Twelve of these close a 200 mm ball around a quadcopter for hall sports, and a broken one is replaced singly; 24,000 are needed a year, in two colours. Seen from the ball's centre, each meets five others at points 31.7° from its own axis and 72° apart, where a 13 mm snap-on sleeve fits over joined ends 5.5 mm wide between radii 95.8 and 100.2 mm, but cannot hold them against a pull. Some are gripped by a clamp on a straight member 28.1 mm from the axis, 5.4 mm wide and 4.6 mm deep with 2.3 mm outer edges; propeller blades sweep to 92.8 mm from the centre, a battery with a 31 x 30 mm end must pass through the middle, and a fall puts 190 N on one corner.

Five neighbours and a free middle give a pentagon ring with five legs. Its opening is 50.8 mm across, and the battery's end is 43 mm over its corners. PC-ABS is tough and fairly stiff, but the 190 N fall takes the bars to yield, and about 50 N beside a rotor, a quarter of that, presses a bar into the blades, so this piece and the propellers are kept as spares; one mould serves both colours.

The piece is hollowed from the inside to 1.3 mm walls, which saves mass and keeps sink marks small. Faint ones may show over the ribs, which are nearly as thick as the walls, and at the hooked leg ends, which stay solid, some 3 mm thick, under their sleeves. Ribs about 1.2 mm thick brace the bars and corners, and the pockets' inside corners are rounded so that a knock finds no notch. Sides have 1° of draft, and ten small pads take the ejector pins.

Since the sleeve cannot hold the pull, every leg ends in the same half of a hooked lap, with hook faces that overlap by about 1 mm. The necks widen toward their roots on a 25° scarf. Each leg's 1.5 mm tongue rests on a ledge of the other, which takes a blow from outside.

The part in CadQuery (millimetres):

```python
"""Cage module."""

import math
import cadquery as cq


def sin(degrees):
    return math.sin(math.radians(degrees))


def cos(degrees):
    return math.cos(math.radians(degrees))


def tan(degrees):
    return math.tan(math.radians(degrees))


DRAFT = 1
FINE_DRAFT = 0.5
BALL_R = 100
RING_TILT = math.degrees(math.atan(2))  # between the axes of two neighbours
LEG_SLOPE = RING_TILT / 2
BAR_DEPTH = 4.6
BAR_EDGE_R = 2.3
WINDOW, WINDOW_R = 25.4, 14  # axis to a bar's inner side; corner radius
RING, FLARE_R = 30.8, 18  # axis to a bar's outer side; radius into the legs
LEG_W = 5.5
OUTLINE_Z = 92  # height at which the outline has these sizes
CAGE_WALL, CAGE_RIB, POCKET_R = 1.3, 1.2, 1
POCKET_END, WEB_RIB_AT, BAR_RIB_AT = 42.5, 33.5, 9.5
BAR_ROOT_R, WEB_ROOT_R = CAGE_WALL / 2, 0.5  # where ribs and studs meet the walls; less in the narrow pockets of the corners
STUD_D, STUD_IN, STUD_PROUD = 2.2, 1.6, 0.5  # pads for the ejector pins
TIP_W, TIP_TOP, TIP_FOOT, TIP_R = 5.5, 100.2, 95.8, 1.5  # the sleeve's seat
TIP_BLEND, TIP_SINK = 4.5, 1.3  # the seat runs out into the leg over this length, and ends this much lower
TIP_CORE_AT, TIP_CORE_D, TIP_CORE_ROOF = 45, 2.8, 2  # keeps the leg's root from sinking
LAP, HOOK, LAP_PLAY, TIP_CHAMFER = 3.2, 0.6, 0.1, 0.6  # hooked lap of two leg ends
HOOK_R, NECK_R = 0.4, 0.5  # inside corners at the hook and at the neck's root
SCARF, SCARF_AT = 25, 2  # from this far off the lap's middle each neck widens toward its root, and each head narrows to suit
LEDGE, LEDGE_LEAN = 1.5, 35  # each leg's tongue lies on a ledge of the other, which takes a blow from outside
LEDGE_Z = (TIP_TOP + TIP_FOOT) / 2
SLEEVE_L = 13
SEAT_L = SLEEVE_L / 2 + 0.2


def ball(radius):
    return cq.Workplane("XY").sphere(radius).rotate((0, 0, 0), (1, 0, 0), 90)


def polygon(points):
    return cq.Wire.makePolygon([cq.Vector(*p) for p in points], close=True)


def round_corners(outline, corners, radius):
    """Fillets the vertices of a flat outline that lie nearest to the given corners."""
    nearest = [min(outline.Vertices(), key=lambda v: (v.Center() - cq.Vector(*corner)).Length) for corner in corners]
    return outline.fillet2D(radius, nearest)


def star(grow, reach):
    """A module's outline seen along its axis: a pentagon that flares into five legs."""
    half = LEG_W / 2 + grow
    root = (RING + grow - half * sin(36)) / cos(36)
    leg = [(root, -half), (reach, -half), (reach, half), (root, half)]
    points = [(x * cos(72 * k) - y * sin(72 * k), x * sin(72 * k) + y * cos(72 * k)) for k in range(5) for x, y in leg]
    return round_corners(polygon(points), [p for p in points if math.hypot(*p) < reach - 1], FLARE_R - grow)


def window(grow):
    corner_at = (WINDOW + grow) / cos(36)
    points = [(corner_at * cos(72 * k), corner_at * sin(72 * k)) for k in range(5)]
    return round_corners(polygon(points), points, WINDOW_R + grow)


def web(inset, edge_r):
    """The drafted, round-edged web of a module, from the ball's face downward."""
    low, reach = 78, 52
    outline = star((OUTLINE_Z - low) * tan(DRAFT) - inset, reach)
    opening = cq.Solid.makeLoft(
        [window((z - OUTLINE_Z) * tan(DRAFT) + inset).translate(cq.Vector(0, 0, z)) for z in (BALL_R, low - 1)], True
    )
    body = (
        cq.Workplane("XY")
        .add(outline)
        .toPending()
        .extrude(BALL_R - low, taper=DRAFT)
        .translate((0, 0, low))
        .cut(opening)
        .intersect(ball(BALL_R - inset))
    )
    return (
        body.faces("%SPHERE")
        .edges()
        .filter(lambda e: math.hypot(e.Center().x, e.Center().y) < reach - 0.5)
        .fillet(edge_r)
    )


JOINTS = [
    cq.Location((0, 0, 0), (0, 0, 1), 72 * k) * cq.Location((0, 0, 0), (0, 1, 0), LEG_SLOPE) for k in range(5)
]  # X along the leg, Z out of the ball
SHOULDER = cq.Plane(
    origin=(-SEAT_L, 0, BALL_R - BAR_DEPTH - 0.3),
    xDir=(0, 1, 0),
    normal=(cos(LEG_SLOPE + DRAFT), 0, sin(LEG_SLOPE + DRAFT)),
)  # leans with the mould's pull


def tip_section(x, width=TIP_W, foot=TIP_FOOT, top=TIP_TOP, radius=TIP_R):
    half = width / 2 - (top - foot) * tan(DRAFT)
    shoulders = [(half, top), (-half, top)]
    section = round_corners(polygon([(-width / 2, foot), (width / 2, foot), *shoulders]), shoulders, radius)
    return section.moved(cq.Plane.named("YZ", (x, 0, 0)).location)


def leg_tip():
    """The end of a leg: half of a hooked and scarfed lap, the same on every leg. Its tongue lies on the other leg's ledge."""
    p, low, end = LAP_PLAY, TIP_FOOT - 0.1, LAP + LEDGE
    root, back = [(-x, HOOK + p - (x - SCARF_AT) * tan(SCARF)) for x in (LAP + p, end + p)]  # where the scarf meets the shoulder, and the ledge's back
    seat = -SLEEVE_L / 2
    blend = cq.Solid.makeLoft(
        [
            tip_section(seat),
            tip_section(seat - TIP_BLEND, TIP_W - 0.4, top=TIP_TOP - TIP_SINK, radius=BAR_EDGE_R),
        ],
        True,
    )
    bar = cq.Solid.extrudeLinear(tip_section(seat), [], cq.Vector(SLEEVE_L / 2 + end - p, 0, 0))

    gap = polygon([
        (-LAP - p, -TIP_W), (end, -TIP_W), (end, -HOOK + p + (end - SCARF_AT) * tan(SCARF)), (SCARF_AT, -HOOK + p),
        (p, -HOOK + p), (p, HOOK + p), (-SCARF_AT, HOOK + p), root,
    ])
    for corner, radius in (((p, HOOK + p), HOOK_R), ((p, -HOOK + p), HOOK_R - 2 * p), (root, NECK_R)):
        gap = round_corners(gap, [corner], radius)
    gap_top = gap.offset2D(BAR_DEPTH * tan(DRAFT), "intersection")[0]
    gap_cut = cq.Solid.makeLoft(
        [gap.translate(cq.Vector(0, 0, low)), gap_top.translate(cq.Vector(0, 0, low + BAR_DEPTH))], True
    )

    ledge_z = LEDGE_Z - p / 2
    ledge = polygon([(-end - p, -TIP_W), (-HOOK_R, -TIP_W), (-HOOK_R, HOOK + p), (-SCARF_AT, HOOK + p), back])
    ledge = ledge.offset2D((ledge_z - low) * tan(DRAFT), "intersection")[0]
    ledge = round_corners(ledge, [back], NECK_R).translate(cq.Vector(0, 0, ledge_z))
    ledge_cut = cq.Solid.extrudeLinear(ledge, [], cq.Vector(-tan(LEDGE_LEAN), tan(DRAFT), 1) * BAR_DEPTH)

    under_tongue = (
        cq.Workplane("XY", origin=(LAP - p + LEDGE, 0, LEDGE_Z + p / 2 - BAR_DEPTH / 2))
        .box(2 * LEDGE, 2 * TIP_W, BAR_DEPTH)
        .edges("|Y")
        .fillet(3 * p)
    )
    chamfer = (
        cq.Workplane(cq.Plane(origin=(end - p, 0, TIP_TOP), xDir=(0, 1, 0), normal=(cos(LEG_SLOPE), 0, sin(LEG_SLOPE))))
        .workplane(offset=-TIP_CHAMFER)
        .box(2 * TIP_W, 2 * TIP_W, TIP_W, centered=(True, True, False))
    )
    return cq.Workplane(obj=blend).union(bar).cut(gap_cut).cut(ledge_cut).cut(under_tongue).cut(chamfer)


def module_skin():
    """A module before it is hollowed, with its sides drawn on into the ball."""
    skin = web(0, BAR_EDGE_R)
    beyond = cq.Workplane(SHOULDER).box(3 * LEG_W, 30, 15, centered=(True, True, False)).val()
    tip = leg_tip().solids().val()
    for joint in JOINTS:
        skin = skin.cut(beyond.moved(joint)).union(tip.moved(joint))
    return skin


STUD_LOW = math.sqrt((BALL_R - BAR_DEPTH) ** 2 - (RING - STUD_IN) ** 2 - BAR_RIB_AT ** 2) - STUD_PROUD


def studs(diameter, low, high):
    """Ten drafted posts, between two heights."""
    radii = [diameter / 2 + (z - STUD_LOW - STUD_PROUD - BAR_DEPTH) * tan(DRAFT) for z in (low, high)]
    cone = cq.Solid.makeCone(*radii, high - low)
    return cq.Compound.makeCompound([
        cone.moved(cq.Location((0, 0, 0), (0, 0, 1), 36 + 72 * k) * cq.Location((RING - STUD_IN, y, low)))
        for k in range(5)
        for y in (BAR_RIB_AT, -BAR_RIB_AT)
    ])


def creases(pocket):
    """The edges of a pocket at which two faces meet at an angle, other than those of its mouth."""
    found, mouth = [], min(pocket.Faces(), key=lambda face: face.Center().z).Edges()
    for edge in pocket.Edges():
        if any(edge.isSame(e) for e in mouth):
            continue
        middle = edge.positionAt(0.5)
        normals = [face.normalAt(middle) for face in pocket.Faces() if any(edge.isSame(e) for e in face.Edges())]
        if math.degrees(normals[0].getAngle(normals[-1])) > 10:
            found.append(edge)
    return found


def module_pockets():
    """The hollows in the inner face, between a spine and a cross rib at each corner and two ribs in each bar. All their corners are round."""
    top, depth = BALL_R, 23
    thick = CAGE_RIB + 2 * (top - OUTLINE_Z) * tan(FINE_DRAFT)
    root = cq.Workplane(
        obj=cq.Solid.makeCone(
            TIP_CORE_D / 2, TIP_CORE_D / 2 - depth * tan(DRAFT), depth, cq.Vector(TIP_CORE_AT, 0, top - depth)
        )
    ).intersect(ball(BALL_R - TIP_CORE_ROOF))

    web_ribs = (
        cq.Workplane("XY", origin=(0, 0, top))
        .pushPoints([(WEB_RIB_AT, 0)])
        .rect(2 * (POCKET_END - WEB_RIB_AT) + 1, thick)
        .extrude(-depth, taper=FINE_DRAFT)
        .pushPoints([(WEB_RIB_AT, 0)])
        .rect(thick, 18)
        .extrude(-depth, taper=FINE_DRAFT)
        .pushPoints([(POCKET_END + 6, 0)])
        .rect(12, 12)
        .extrude(-depth, taper=FINE_DRAFT)
    )
    bar_ribs = (
        cq.Workplane("XY", origin=(0, 0, top))
        .pushPoints([((WINDOW + RING) / 2, BAR_RIB_AT), ((WINDOW + RING) / 2, -BAR_RIB_AT)])
        .rect(RING - WINDOW + 0.6, thick)
        .extrude(-depth, taper=FINE_DRAFT)
        .rotate((0, 0, 0), (0, 0, 1), 36)
    )
    hollows = web(CAGE_WALL, POCKET_R)
    for k in range(5):
        for ribs in (web_ribs, bar_ribs):
            hollows = hollows.cut(ribs.rotate((0, 0, 0), (0, 0, 1), 72 * k))
    hollows = hollows.cut(studs(STUD_D, top - depth, top))
    solids = [*hollows.solids().vals(), *root.solids().vals()]

    def rounded(reach, angle, radius):
        pocket = min(solids, key=lambda solid: math.hypot(solid.Center().x - reach * cos(angle), solid.Center().y - reach * sin(angle)))
        return pocket.fillet(radius, creases(pocket))

    corner = [rounded(reach, 5, WEB_ROOT_R) for reach in (RING, (WEB_RIB_AT + POCKET_END) / 2)]  # on one side of the spine
    fifth = [*corner, *(pocket.mirror("XZ") for pocket in corner), rounded(WINDOW, 36, BAR_ROOT_R), rounded(TIP_CORE_AT, 0, BAR_ROOT_R)]
    return cq.Compound.makeCompound([
        pocket.moved(cq.Location((0, 0, 0), (0, 0, 1), 72 * k)) for k in range(5) for pocket in fifth
    ])


def module_blank():
    """A module with its inner face and the ejector pads on it, without its pockets."""
    return (
        module_skin()
        .cut(ball(BALL_R - BAR_DEPTH))
        .union(studs(STUD_D - 0.1, STUD_LOW, STUD_LOW + BAR_DEPTH / 2))
    )


def make_cage_module():
    """Built about the ball's centre, with its axis along Z and one leg toward +X."""
    return module_blank().cut(module_pockets())


result = make_cage_module()
```
